Job: hold a wheel's axle and bevel gears, under up to 10 m of sewage. Datum is where leg axis and axle cross; z points outward along the axle.

- The leg's 68 mm square flange meets it 69 mm from the axle, with a 55.94 mm spigot 9 mm long, M6 screws on a 57 mm square and 4 mm dowels at (±29, ±14), on one diagonal. A 54 mm pinion enters there.
- A 92 mm gear goes in from inboard. A cover closes that end at z = -43: 96.9 mm spigot, 8 mm long, four M4 on a 105 mm circle.
- The outer bearing, 20 × 42 × 12, starts at z = 71.4, with 0.1 mm of play and a 0.5 mm shim outboard of it. Two 20 × 35 × 7 seals follow, then a 38.06 mm pressed cup from z = 102.
- The wheel's 37 mm boss starts at z = 110. Around it the wheel is hollow, 130 mm wide at z = 102 and 62 mm at z = 121.6.

The wheel carries 235 N at z = 131. 480 a year.

The wheel load lies far outboard, so the outer bearing should too. The housing narrows in a cone from 115 mm to a 46 mm nose that reaches into the hollow wheel and ends at z = 118. The boss then runs 8 mm deep in the nose with a 0.5 mm gap, which keeps fibre out.

The part is turned from a 6061-T6 billet; the leg's boss and seat are milled and it is anodised.

The barrel's wall is 3 mm. At the mouth it thickens to 9 mm for the cover's M4 threads, and the 97 mm opening still passes the 92 mm gear. The leg's seat has a 56 mm bore, 30 mm deep, for spigot and pinion.

In the nose, a 42.02 mm seat lets the bearing slide in. A 3 mm rib stops its shim and backs the seals. Two notches under the cover's rim take a screwdriver.

The part in FreeCAD (millimetres):

```python
"""Wheel housing."""

import math

import FreeCAD as App
import Part
from FreeCAD import Vector

LEAD = 0.5  # lead-in and edge chamfer
SEAL_LEAD = 1  # lead-in that a seal passes
SEAT_PLAY = 0.02
BLEND = 4  # between a barrel and the side of its boss
SADDLE = 10.5  # between a barrel and the top of its boss
PITCH = {3: 0.5, 4: 0.7, 6: 1, 8: 1.25}
AXLE_BEARING = (20, 42, 12)  # 6004: bore, outside, width
AXLE_SEAT_D = AXLE_BEARING[1] + SEAT_PLAY
AXLE_SEAL = (20, 35, 7)  # pressure type, two in tandem and packed with grease: both sprung lips face the water
V_RING = (20, 4, 6)  # type A: shaft (its bore is 18 free), height, fitted width (7.5 free)
DOWEL_D = 4
DOWEL_HOLE = 7
DOWEL_FREE = DOWEL_D + 0.1
FLANGE = 68
FLANGE_CORNER = 4
CORNER_DEPTH, CORNER_RUN_OUT = 15, 3  # a boss has its flange's round corners, which run out short of the barrel
WHEEL_SEAT = 69
SPIGOT_D = 56
BOLT = 6
BOLT_SQUARE = 57
BOLT_THREAD = 10
BOLT_SPOTS = [(i * BOLT_SQUARE / 2, j * BOLT_SQUARE / 2) for i, j in ((1, 1), (-1, 1), (-1, -1), (1, -1))]
DOWEL_SPOTS = [(29, 14), (-29, -14)]
COVER_SCREW = 4
COVER_THREAD = 10
WHEEL_Z, HUB_BOSS_Z = 102, 8  # the tyre's inner face, and the hub's boss behind it
CAN_D, CAN_HALF, CAN_WALL, LID_T = 115, 47, 3, 4
CAN_MOUTH = LID_T - CAN_HALF
CAN_TAPER = 0.5  # of the cone's radius, from the side of the boss
CAN_MOUTH_D, CAN_LIP_END, CAN_RAMP_END, CAN_BORE_DEPTH, CAN_FLOOR = 97, -28, -18, 30, 70
CAN_CONE_Z = FLANGE / 2 - 1  # where the cone begins inside
PRY_D, PRY_DEPTH, PRY_CIRCLE = 14, 2, 119  # two notches under the cover's rim take a screwdriver
NOSE_D = 46
NOSE_END = 118
NOSE_RIB_D = 32
NOSE_RIB = 3
NOSE_Z = FLANGE / 2 + (CAN_D - NOSE_D) / 2 / CAN_TAPER
DRIVE_Z = WHEEL_Z + HUB_BOSS_Z - LEAD  # the land ends here, with the V-ring's back
NOSE_BORE_D = 38
CUP_FLOOR = 1.5
CUP_Z = DRIVE_Z - V_RING[2] - CUP_FLOOR
NOSE_SEAL_Z = CUP_Z - SEAL_LEAD - 2 * AXLE_SEAL[2]  # the inner seal's back
NOSE_SHOULDER = NOSE_SEAL_Z - NOSE_RIB
LID_SCREWS, LID_SCREW_CIRCLE, LID_SCREW_START = 4, 105, 45
CAN_OUTSIDE = [(CAN_D / 2, CAN_MOUTH), (CAN_D / 2, FLANGE / 2), (NOSE_D / 2, NOSE_Z), (NOSE_D / 2, NOSE_END, SEAL_LEAD)]
CAN_ROOM = [(CAN_MOUTH_D / 2, CAN_MOUTH, SEAL_LEAD), (CAN_MOUTH_D / 2, CAN_LIP_END), (CAN_D / 2 - CAN_WALL, CAN_RAMP_END),
            (CAN_D / 2 - CAN_WALL, CAN_CONE_Z), (CAN_D / 2 - CAN_WALL - CAN_TAPER * (CAN_FLOOR - CAN_CONE_Z), CAN_FLOOR),
            (AXLE_SEAT_D / 2, CAN_FLOOR, SEAL_LEAD), (AXLE_SEAT_D / 2, NOSE_SHOULDER), (NOSE_RIB_D / 2, NOSE_SHOULDER)]
CAN_SEAL_BORE = [(NOSE_BORE_D / 2, NOSE_END, SEAL_LEAD), (NOSE_BORE_D / 2, CUP_Z), (AXLE_SEAL[1] / 2, CUP_Z, LEAD),
                 (AXLE_SEAL[1] / 2, NOSE_SEAL_Z), (NOSE_RIB_D / 2, NOSE_SEAL_Z)]
Z_AXIS = Vector(0, 0, 1)
FLIP = App.Rotation(Vector(1, 0, 0), 180)


def section(points):
    """Half the section of a turned piece, from (radius, z).

    A third number at a corner is its chamfer or, if negative, its radius (at a square corner).
    """
    spots = [Vector(p[0], 0, p[1]) for p in points]
    corners = []
    for i, p in enumerate(points):
        spot = spots[i]
        size = p[2] if len(p) == 3 else 0
        back = (spots[i - 1] - spot).normalize()
        ahead = (spots[(i + 1) % len(spots)] - spot).normalize()
        start, end = spot + back * abs(size), spot + ahead * abs(size)
        edge = None
        if size > 0:
            edge = Part.LineSegment(start, end).toShape()
        elif size < 0:
            middle = spot + (back + ahead) * (-size * (1 - math.sqrt(0.5)))
            edge = Part.Arc(start, middle, end).toShape()
        corners.append((start, end, edge))
    edges = []
    for i, (start, end, edge) in enumerate(corners):
        if edge:
            edges.append(edge)
        edges.append(Part.LineSegment(end, corners[(i + 1) % len(corners)][0]).toShape())
    return Part.Face(Part.Wire(edges))


def turned(points, angle=360):
    """A piece turned about z."""
    return section(points).revolve(Vector(0, 0, 0), Z_AXIS, angle)


def placed(shape, place):
    return shape.transformed(place.toMatrix())


def beside_boss(d, side):
    """What is turned away beside a boss, down to a barrel of diameter d."""
    return turned([(d / 2, side * FLANGE / 2, -BLEND), (d, side * FLANGE / 2), (d, side * FLANGE), (d / 2, side * FLANGE)])


def boss_outline(d, seat):
    """A square boss along x with its saddles, rooted in the wall of a barrel of diameter d."""
    def other(p):
        return Vector(p.x, -p.y, p.z)

    root = (d - CAN_WALL) / 2
    y = FLANGE / 2 + SADDLE
    centre = Vector(math.sqrt((d / 2 + SADDLE) ** 2 - y ** 2), y, 0)
    inward = centre * (-1 / centre.Length)
    touch = centre + inward * SADDLE
    middle = centre + (inward + Vector(0, -1, 0)).normalize() * SADDLE
    foot = Vector(centre.x, FLANGE / 2, 0)
    corner = Vector(seat, FLANGE / 2, 0)
    inner = touch * (root / touch.Length)
    curves = [
        Part.Arc(other(inner), Vector(root, 0, 0), inner),
        Part.LineSegment(inner, touch),
        Part.Arc(touch, middle, foot),
        Part.LineSegment(foot, corner),
        Part.LineSegment(corner, other(corner)),
        Part.LineSegment(other(corner), other(foot)),
        Part.Arc(other(foot), other(middle), other(touch)),
        Part.LineSegment(other(touch), other(inner)),
    ]
    return Part.Face(Part.Wire([c.toShape() for c in curves]))


def tapped(d, depth):
    """A blind tapped hole under z = 0, with the drill's run-out."""
    core, drilled = (d - PITCH[d]) / 2, depth + 2 * PITCH[d]
    return turned([(0, 0), (d / 2, 0), (d / 2, -depth), (core, -depth), (core, -drilled), (0, -drilled - core * math.tan(math.radians(20)))])


def tapped_holes(places, d, depth):
    """Blind tapped holes, each under its place."""
    hole = tapped(d, depth)
    return [placed(hole, place) for place in places]


def seat_holes(seat):
    """Bolt and dowel holes under a flange seat."""
    dowel = Part.makeCylinder(DOWEL_FREE / 2, DOWEL_HOLE, Vector(0, 0, -DOWEL_HOLE))
    bolts = [seat * App.Placement(Vector(x, y, 0), App.Rotation()) for x, y in BOLT_SPOTS]
    dowels = [seat * App.Placement(Vector(x, y, 0), App.Rotation()) for x, y in DOWEL_SPOTS]
    return tapped_holes(bolts, BOLT, BOLT_THREAD) + [placed(dowel, place) for place in dowels]


def boss_corners(seat):
    """The middles of the round corners under a flange seat, each facing its quarter."""
    middle = App.Placement(Vector(FLANGE / 2 - FLANGE_CORNER, FLANGE / 2 - FLANGE_CORNER, 0), App.Rotation())
    return [seat * App.Placement(Vector(0, 0, 0), App.Rotation(Z_AXIS, turn)) * middle for turn in range(0, 360, 90)]


def corner_cuts(places):
    """What is milled off the corners of a boss."""
    reach = 2 * FLANGE_CORNER
    cut = turned([(FLANGE_CORNER, 0), (reach, 0), (reach, -CORNER_DEPTH), (FLANGE_CORNER, -CORNER_DEPTH, -CORNER_RUN_OUT)], 90)
    return [placed(cut, place) for place in places]


CAN_SEAT = App.Placement(Vector(WHEEL_SEAT, 0, 0), App.Rotation(Vector(1, 0, 1), 180))  # z outward, x up
LID_SCREW_SPOTS = [App.Placement(Vector(0, 0, CAN_MOUTH), App.Rotation(Z_AXIS, LID_SCREW_START + k * 360 / LID_SCREWS))
                   * App.Placement(Vector(LID_SCREW_CIRCLE / 2, 0, 0), FLIP) for k in range(LID_SCREWS)]
PRY_SPOTS = [Vector(side * PRY_CIRCLE / 2, 0, CAN_MOUTH) for side in (1, -1)]


def seat_bore(*steps):
    """The bore under a flange seat, with a lead-in for the O-ring."""
    return turned([(0, 0), (SPIGOT_D / 2 + SEAL_LEAD, 0), (SPIGOT_D / 2, -SEAL_LEAD), *steps, (0, steps[-1][1])])


bore = seat_bore((SPIGOT_D / 2, -CAN_BORE_DEPTH))

boss = boss_outline(CAN_D, WHEEL_SEAT).translated(Vector(0, 0, FLANGE / 2)).extrude(Vector(0, 0, -FLANGE - BLEND))
boss = boss.cut(beside_boss(CAN_D, -1))
housing = turned(CAN_OUTSIDE + CAN_SEAL_BORE + CAN_ROOM[::-1]).fuse(boss).removeSplitter()
housing = housing.cut([placed(bore, CAN_SEAT), *seat_holes(CAN_SEAT), *corner_cuts(boss_corners(CAN_SEAT))])
housing = housing.cut(tapped_holes(LID_SCREW_SPOTS, COVER_SCREW, COVER_THREAD))
housing = housing.cut([Part.makeCylinder(PRY_D / 2, PRY_DEPTH, spot) for spot in PRY_SPOTS])

result = housing
Part.show(result)
```
